The alternator's cooling fan, at 1,800 rpm, blows out through windows in both sides of a round housing. A slotted guard hangs over them, but it is open underneath. This part shuts the underside on one side, so that a 12 mm test finger can't get to the fan.

All heights and widths are from the shaft's axis:
- The housing has a radius of 322 mm.
- The guard's side wall is 148 mm long. Its inner face is 378 mm out and its lower edge 238 mm down.
- The wall has two 7 mm holes, 227 mm down and 45 mm either side of its middle.
- Its lowest slot ends 207.5 mm down.
- Two upright end plates, 2 mm thick and 142 mm apart between centres, stand on the part with their feet 208 mm down.

It carries only those plates and a hand's push, in warm, damp air. We need 300 a year, two for each set.

The job is to close a gap without closing the air's way out. One strip of 2 mm DC01 does it, laser cut, folded once and powder coated after the end plates are welded on.

- **Height:** the floor's upper face is 208 mm below the axis, 0.5 mm under the lowest slot, so every slot stays open.
- **Inner edge:** it stops 1 mm from the round housing. That leaves room to fit it, and is far too narrow for a 12 mm finger.
- **Lip:** the outer edge is folded 30 mm down, flat against the guard's wall. Folded up, it would cover the lowest slots.
- **Holes:** two 5 mm pilot holes in the lip take 6.3 mm tapping screws from outside, so nobody has to hold a nut.
- **Length:** at 148 mm it matches the guard, and leaves a 2 mm ledge outside each end plate for the weld.

The model, in CadQuery:

```python
"""Guard floor. With two cheeks it shuts the room under the outlet guard, so that no finger gets to the fan"""

from math import sqrt
import cadquery as cq

T = 2  # thickness of the sheet
SCREW_PILOT = 5
ADAPTOR_D = 644
OUTLET_L = 148
OUTLET_Y = 378
OUTLET_FLOOR = 208
OUTLET_DROP = 238

inner = sqrt((ADAPTOR_D / 2 + 1) ** 2 - OUTLET_FLOOR ** 2)

floor = (
    cq.Workplane("YZ")
    .polyline([
        (OUTLET_Y, -OUTLET_DROP),
        (OUTLET_Y, -OUTLET_FLOOR),
        (inner, -OUTLET_FLOOR),
        (inner, -OUTLET_FLOOR - T),
        (OUTLET_Y - T, -OUTLET_FLOOR - T),
        (OUTLET_Y - T, -OUTLET_DROP),
    ])
    .close()
    .extrude(OUTLET_L / 2, both=True)
)

# The bend: inside radius T, outside radius 2 * T
floor = (
    floor
    .edges(cq.selectors.NearestToPointSelector((0, OUTLET_Y, -OUTLET_FLOOR)))
    .fillet(2 * T)
    .edges(cq.selectors.NearestToPointSelector((0, OUTLET_Y - T, -OUTLET_FLOOR - T)))
    .fillet(T)
)

screws = (
    cq.Workplane("XZ", origin=(0, OUTLET_Y + T, 11 - OUTLET_DROP))
    .rarray(90, 1, 2, 1)
    .circle(SCREW_PILOT / 2)
    .extrude(3 * T)
)

result = floor.cut(screws)
```
